A knob outside the frame of a wafer probe station sets the platen's height through a belt, and this housing carries the knob's shaft on the platen's side beam, with which it rises up to 15 mm. From the knob's axis and the belt's middle, platen down: the beam's face lies 75 mm away, with three M4 screws 13 mm apart and 20.5 mm up, and 2 mm before it are kept for shims that tighten the belt; the frame's upright fills 45 to 65 mm, with an opening 48 mm wide from 32.5 mm below to 59.5 mm above. The pulley is 30 mm across, its set screw sits 8.5 mm up, and its hub ends 13.5 mm up against two bearings of 15 x 24 x 5 mm; the knob takes an estimated 0.2 N m, the room is clean and dry, and 60 a year are needed.

The bearings sit outside the upright and the fixing lies inside it. So a body 66 mm wide carries a neck of 44 mm, which passes the 48 mm opening with 2 mm at each side. The body stops 2 mm short of the upright.

It is milled from a block of 6061, which needs no mould at 60 a year. The underside is one hollow, 33 mm wide and 42 mm deep, open below and toward the beam. It clears the pulley by 1.5 mm, and the belt can be laid in after the housing is bolted on. Three M3 threads take a cover.

Above the hollow is a roof of 16 mm. Both bearings share one bore in it, so they are in line; the bore ends on a 3 mm shoulder, and a washer on an M3 screw closes its mouth. The M4 threads for the beam enter the same roof, above the belt. A 5 mm hole in the flank lets a key reach the pulley's set screw.

The part in build123d (millimetres):

```python
"""Knob housing. About the knob's axis, x toward the beam; z = 0 is the underside, 28.5 mm below the belt's middle. The belt runs in the hollow underside."""

import itertools
from build123d import *

DOWN = (0, 0, -1)
RIGHT = (1, 0, 0)
BACK = (0, 1, 0)
ORIGIN = (0, 0, 0)
HERE = Location()
CUT = Mode.SUBTRACT


def pm(half, about=0):
    return (about - half, about + half)


def grid(xs, ys, zs):
    return list(itertools.product(*(v if isinstance(v, (tuple, list, range)) else (v,) for v in (xs, ys, zs))))


def facing(at, way, x_dir=None):
    return Plane(origin=at, x_dir=x_dir, z_dir=way).location


METRIC = {2: (0.4, 2.4, 3.8, 4.3, 1.5), 3: (0.5, 3.4, 5.5, 6.2, 2.5), 4: (0.7, 4.5, 7, 8, 3), 5: (0.8, 5.5, 8.5, 9.5, 4),
          6: (1, 6.6, 10, 11, 5), 8: (1.25, 9, 13, 14.5, 6), 10: (1.5, 11, 16, 18, 8), 12: (1.75, 13.5, 18, 20, 10)}
RACE_GRIP = 0.01
RETAINER_WALL = 3.5
SEAT_STEP = 3
BASE_HALF = 310
PLATEN_HALF = 280
LIFT_BEARING, NUT_BEARING = (15, 28, 7), (15, 24, 5)  # 6902 and 6802
NUT_SHOULDER = 3
CAM_RETAINERS, NUT_RETAINERS = (grid(pm(bearing[1] / 2 + RETAINER_WALL), 0, 0) for bearing in (LIFT_BEARING, NUT_BEARING))
NUT_Z = 276
NUT_FLANGE = 4
LIFT_BLOCK_H = 32
LIFT_BLOCK_Z = NUT_Z + NUT_FLANGE
SMALL_PULLEY_HUB = 13.5
SMALL_PULLEY_SET = 8.5
FINE_BELT_Z = LIFT_BLOCK_Z + LIFT_BLOCK_H + SMALL_PULLEY_HUB
KNOB_X = -355
HOUSING_R, HOUSING_Z, HOUSING_H, HOUSING_NECK, HOUSING_ROOM = 33, 297, 58, 22, 16.5
SHIM_T = 2  # goes in behind the housing to tighten the belt
HOUSING_END = -PLATEN_HALF - SHIM_T - KNOB_X
HOUSING_ROOF = FINE_BELT_Z + SMALL_PULLEY_HUB - HOUSING_Z
HOUSING_SCREWS_Y, HOUSING_SCREWS_Z = (-13, 0, 13), 49
HOUSING_COVER_SCREWS = [(-25, 0, 0), *grid(32, pm(25), 0)]


def prism(axis, outline, span, mode=Mode.ADD, on=HERE):
    """Extrudes an outline along an axis. Corners are (y, z), (x, z) or (x, y); a third number rounds the corner."""
    plane = {"X": Plane.YZ.offset(min(span)), "Y": Plane.XZ.offset(-max(span)), "Z": Plane.XY.offset(min(span))}[axis]
    plane = Plane(on * plane.location)
    with BuildSketch(plane) as sketch:
        Polygon(*[corner[:2] for corner in outline], align=None)
        for u, v, r in (corner for corner in outline if corner[2:] and corner[2]):
            fillet(sketch.vertices().sort_by_distance((u, v, 0))[0], r)
    extrude(sketch.sketch, max(span) - min(span), dir=plane.z_dir, mode=mode)


def oblong(us, vs, r=0):
    return [(us[0], vs[0], r), (us[1], vs[0], r), (us[1], vs[1], r), (us[0], vs[1], r)]


def block(xs, ys, zs, r=0, mode=Mode.ADD, on=HERE):
    prism("Z", oblong(xs, ys, r), zs, mode, on)


def turned(profile, mode=Mode.ADD, on=HERE):
    """Revolves an outline of (diameter, z) about z."""
    with BuildSketch(Plane(on * Plane.XZ.location)) as sketch:
        Polygon(*[(d / 2, z) for d, z in profile], align=None)
    revolve(sketch.sketch, Axis.Z.located(on), mode=mode)


def disc(d, zs, bore=0, edge=0, mode=Mode.ADD, on=HERE):
    low, high = zs
    rim = [(d - 2 * edge, low), (d, low + edge), (d, high - edge), (d - 2 * edge, high)] if edge else [(d, low), (d, high)]
    turned([(bore, low), *rim, (bore, high)], mode, on)


def drill(mouths, out, d, depth, on=HERE):
    with Locations([on * facing(mouth, out) for mouth in mouths]):
        Cylinder(d / 2, depth, align=(Align.CENTER, Align.CENTER, Align.MAX), mode=CUT)


def tap(mouths, out, m, depth, on=HERE, pitch=None):
    """Blind threads: the core hole runs three pitches further."""
    pitch = pitch or METRIC[m][0]
    drill(mouths, out, round(m - pitch + 0.01, 1), depth + 3 * pitch, on)
    drill(mouths, out, m, depth, on)


def bearing_bore(bearing, mouth, out, depth, shoulder, retainers):
    """One bore for two bearings and their spacer: it ends on a shoulder, and washers close its mouth."""
    drill([mouth], out, bearing[1] - SEAT_STEP, depth + shoulder)
    drill([mouth], out, bearing[1] - RACE_GRIP, depth)
    tap(retainers, out, 3, 6.5, Pos(mouth))


def housing_outline(zs):
    r, neck, step = HOUSING_R, HOUSING_NECK, -BASE_HALF - KNOB_X - 2
    prism("Z", [(0, -r), (step, -r), (step, -neck, 5.5), (HOUSING_END, -neck), (HOUSING_END, neck), (step, neck, 5.5), (step, r), (0, r)], zs)
    disc(2 * r, zs)


with BuildPart() as part:
    housing_outline((0, HOUSING_H))
    block((0, HOUSING_END), pm(HOUSING_ROOM), (0, HOUSING_ROOF), mode=CUT)
    drill([ORIGIN], DOWN, 2 * HOUSING_ROOM, HOUSING_ROOF)
    bearing_bore(NUT_BEARING, (0, 0, HOUSING_ROOF), DOWN, HOUSING_H - HOUSING_ROOF - NUT_SHOULDER, NUT_SHOULDER, NUT_RETAINERS[1:])
    drill([(0, HOUSING_R, FINE_BELT_Z + SMALL_PULLEY_SET - HOUSING_Z)], BACK, 5, HOUSING_R - 10)  # for the pulley's key
    tap(grid(HOUSING_END, HOUSING_SCREWS_Y, HOUSING_SCREWS_Z), RIGHT, 4, 11)
    tap(HOUSING_COVER_SCREWS, DOWN, 3, 8)

result = part.part
```
